Each drive wheel of a guided tug hangs on a sprung arm. The arm carries the gear motor on its inner face and the wheel's bearing housing on its outer face. Datum: y from the axle, + to the rear, and z from the ground.

- Axle at (0, 90): a 60 mm spigot, and four M8 screws on an 84 mm circle, at 45°.
- Pivot at (-200, 50): a welded tube with a 23.8 mm spigot.
- Spring ear welded to the inner face at y -113 to -105, z 135 to 185; the spring pushes it rearward with 655 N, 27 mm inside that face.
- Wheel load 440 N, and up to 300 N sideways at the ground, both 56 mm outside the gear motor's face.
- Travel 10 mm up and down at the axle, limited by a buffer pad welded to the outer face at z 66 to 74, y -272 to -128.
- The floor's top is at z = 31, and it is open from y = -112 to 95. The deck's underside is at z = 213 over the arm.
- Indoors, sometimes wet; 120 a year.

Everything mounts square to one plane, so I make the arm a single flat plate, 8 mm of S355, laser cut. It is zinc plated once tube, ear and pad are welded on.

A disc of 54 mm radius surrounds the axle and leaves 7.5 mm outside the screw holes. The plate then rises to z = 185 to back the spring ear over its full height, and narrows to an 18 mm radius round the pivot.

The lower edge climbs from z = 32 at the pivot toward the axle. At the floor opening's edge it stands at 38 mm and drops by 4.4 mm at full travel, so it stays clear of the floor at 31. The lowest part of the disc dips within the opening.

A 56 mm hole saves weight between axle and pivot. Beside it 90 mm of plate remain. There, 300 N x 105 mm bends it at 33 MPa, and the spring, with 655 N at 31 mm from the plate's middle, adds 21 MPa. That makes 54 MPa, where S355 yields at 355 MPa. Both wheel forces together twist it at about 29 MPa.

The part in build123d (millimetres):

```python
"""Swing arm."""

import math
from build123d import *

HEAVY = 8
CLEAR = {3: 3.4, 4: 4.5, 5: 5.5, 6: 6.6, 8: 9, 10: 11, 12: 13.5}  # clearance holes, ISO 273
WHEEL_D = 180
AXLE_Z = WHEEL_D / 2
ARM_R = 54
ARM_BOSS_R = 18
ARM_PCD = 84
SPIGOT_D = 60
PIVOT_Y = -200
PIVOT_Z = 50
TUBE_STEP = 24
TRAVEL = 10  # of the wheel, up and down
SPRING_Z = 160
EAR_Y, EAR_H = -113, 50


def holes(d, *places):
    with Locations(*places):
        Circle(d / 2, mode=Mode.SUBTRACT)


def outline(corners, mode=Mode.ADD):
    corners = [tuple(c)[:2] for c in corners]
    area = sum(a[0] * b[1] - a[1] * b[0] for a, b in zip(corners, corners[1:] + corners[:1]))
    Polygon(*(corners if area > 0 else corners[::-1]), align=None, mode=mode)


ARM_BOLTS = [(ARM_PCD / 2 * math.cos(math.radians(a)), ARM_PCD / 2 * math.sin(math.radians(a))) for a in range(45, 360, 90)]

top = SPRING_Z + EAR_H / 2
with BuildPart() as arm:
    with BuildSketch(Plane.YZ) as side:
        with Locations((0, AXLE_Z)):
            Circle(ARM_R)
        with Locations((PIVOT_Y, PIVOT_Z)):
            Circle(ARM_BOSS_R)
        outline([(PIVOT_Y, PIVOT_Z - ARM_BOSS_R), (0, AXLE_Z - ARM_R + TRAVEL), (0, AXLE_Z + ARM_R),
                 (EAR_Y + HEAVY + 12, top), (EAR_Y - 12, top), (PIVOT_Y - 12, PIVOT_Z + 12)])
        holes(SPIGOT_D + 0.3, (0, AXLE_Z))
        holes(CLEAR[8], *[(y, AXLE_Z + z) for y, z in ARM_BOLTS])
        holes(TUBE_STEP, (PIVOT_Y, PIVOT_Z))
        holes(56, (EAR_Y + 8, AXLE_Z))  # lightening
    extrude(amount=HEAVY)

result = arm.part
```
